The wheel guard of our bench grinder hangs on a bent steel rod, and a post on the motor's mounting plate holds that rod.

Datum is the post's place on the plate's front edge, a flat face only 14 mm high, 7 mm above and 7 mm below datum. The plate is iron, 112 mm from front to rear, and may be drilled right through. The rod is 12 mm across. It passes 33 mm in front of the edge, parallel to it, and rises at 38 degrees. It has a flat facing away from the plate for a clamp screw, and must be adjustable lengthwise. The wheel's back is 67 mm in front of the edge.

The guard weighs about 0.3 kg and can hang 160 mm to the side of the post. Hands also knock and lean on it. If the post turned, the guard could reach the wheel. Output is 500 machines a year, with one post each.

What matters is that the post cannot turn. It is a 46 mm length sawn from 20 mm square mild steel bar, so only the ends and the holes are left to machine.

A long M8 bolt through the plate draws it on, but a single bolt holds against turning by friction alone. Two 4 mm spring pins lock it. Their holes lie on the post's diagonal, 18 mm apart. With the post turned to the rod's 38 degrees, that diagonal is almost level, so both pins land within the plate's 14 mm edge.

The rod passes through a 12.1 mm hole, 33 mm up, with almost 4 mm of wall on each side. Beyond it 7 mm of steel is left for an M6 clamp screw, which comes in from the end and bears square on the rod's flat.

The M8 thread is 19.5 mm deep. Its drill stops just short of the rod's hole.

The model, in build123d:

```python
"""Guard post. Square post that grips the guard rod; a bolt draws it to the motor plate, and two spring pins keep it from turning.

Origin: at the datum on the plate's front edge; z points forward from the plate, and x along the rod as it rises."""

import math
from collections import namedtuple
from build123d import *

RIGHT = (1, 0, 0)
BACK = (0, 1, 0)
UP = (0, 0, 1)
DOWN = (0, 0, -1)
LEAD_IN = 0.5
PITCH = {2: 0.4, 3: 0.5, 4: 0.7, 5: 0.8, 6: 1, 8: 1.25, 10: 1.5, 12: 1.75, 14: 1.5, 16: 2}  # coarse, but for M14
MOTOR_PLATE_D = 112
GUARD_ROD_D = 12
GUARD_ROD_Y = -89
POST_W = 20
POST_L = 46
POST_THREAD = 19.5
POST_PIN_D, POST_PIN_L, POST_PIN_R, POST_PIN_ANGLES = 4, 16, 9, (-45, 135)


def tan(angle):
    return math.tan(math.radians(angle))


def polar(radius, angle):
    return radius * math.cos(math.radians(angle)), radius * math.sin(math.radians(angle))


def row(count, pitch):
    """Evenly spaced places about zero."""
    return [(k - (count - 1) / 2) * pitch for k in range(count)]


def frame(at, way=UP, turn=0):
    """A place whose z points along way, turned about it; before the turn, its x lies along x, or along y if way does."""
    return Plane(at, x_dir=BACK if abs(Vector(way).X) > 0.999 else None if Vector(way).X else RIGHT, z_dir=way).location * Rot(0, 0, turn)


def outline(points, plane=Plane.XY, radius=0):
    with BuildSketch(plane) as sketch:
        with BuildLine():
            Polyline(*points, close=True)
        make_face()
        if radius:
            fillet(sketch.vertices(), radius)
    return sketch.sketch


def oblong(xs, ys, z=0, radius=0):
    return outline([(xs[0], ys[0]), (xs[1], ys[0]), (xs[1], ys[1]), (xs[0], ys[1])], Plane.XY.offset(z), radius)


def block(xs, ys, zs, mode=Mode.ADD, radius=0):
    extrude(oblong(xs, ys, zs[0], radius), zs[1] - zs[0], dir=UP, mode=mode)


def turned(profile, mode=Mode.ADD, place=Location(), radius=0):
    """A profile of (radius, z) points, revolved about the z of place."""
    revolve(place * outline(profile, Plane.XZ, radius), Axis.Z.located(place), mode=mode)


def boss(places, way, d, length, mode=Mode.ADD):
    with Locations(*[frame(at, way) for at in places]):
        Cylinder(d / 2, length, align=(Align.CENTER, Align.CENTER, Align.MIN), mode=mode)


def drill(places, way, d, depth):
    boss(places, way, d, depth, Mode.SUBTRACT)


Holes = namedtuple("Holes", "name kind places way d depth pitch", defaults=[0])


def core_size(hole):
    """The drill that goes before a tap or reamer."""
    less = {"tap": hole.pitch or PITCH.get(hole.d), "ream": 0.25 if hole.d > 13 else 0.2}
    return math.floor(20 * (hole.d - less.get(hole.kind.split()[0], 0)) + 0.01) / 20


def drill_point(d):
    return d / 2 / tan(59)


def sink(chart):
    """Cuts the holes of a chart; under a blind thread or fit the drill goes deeper."""
    for hole in chart:
        drill(hole.places, hole.way, hole.d, hole.depth)
        if hole.kind in ("drill", "tap", "ream"):
            core, depth = core_size(hole), hole.depth + {"drill": 0, "tap": 3 * PITCH.get(hole.d, 0), "ream": 2}[hole.kind]
            with BuildPart(mode=Mode.PRIVATE) as bit:
                turned([(0, 0), (core / 2, 0), (core / 2, depth), (0, depth + drill_point(core))])
            add([frame(at, hole.way) * bit.part for at in hole.places], mode=Mode.SUBTRACT)


POST_PINS = [(*polar(POST_PIN_R, angle), 0) for angle in POST_PIN_ANGLES]
POST_ROD_Z = -GUARD_ROD_Y - MOTOR_PLATE_D / 2
POST_HOLES = [Holes("guard rod", "drill through", [(-POST_W / 2, 0, POST_ROD_Z)], RIGHT, GUARD_ROD_D + 0.1, POST_W),
              Holes("clamp screw", "tap through", [(0, 0, POST_L)], DOWN, 6, POST_L - POST_ROD_Z - 4),
              Holes("bolt", "tap", [(0, 0, 0)], UP, 8, POST_THREAD),
              Holes("pins", "drill", POST_PINS, UP, POST_PIN_D, POST_PIN_L / 2 + LEAD_IN)]

with BuildPart() as post:
    block(row(2, POST_W), row(2, POST_W), (0, POST_L))
    sink(POST_HOLES)

result = post.part
```
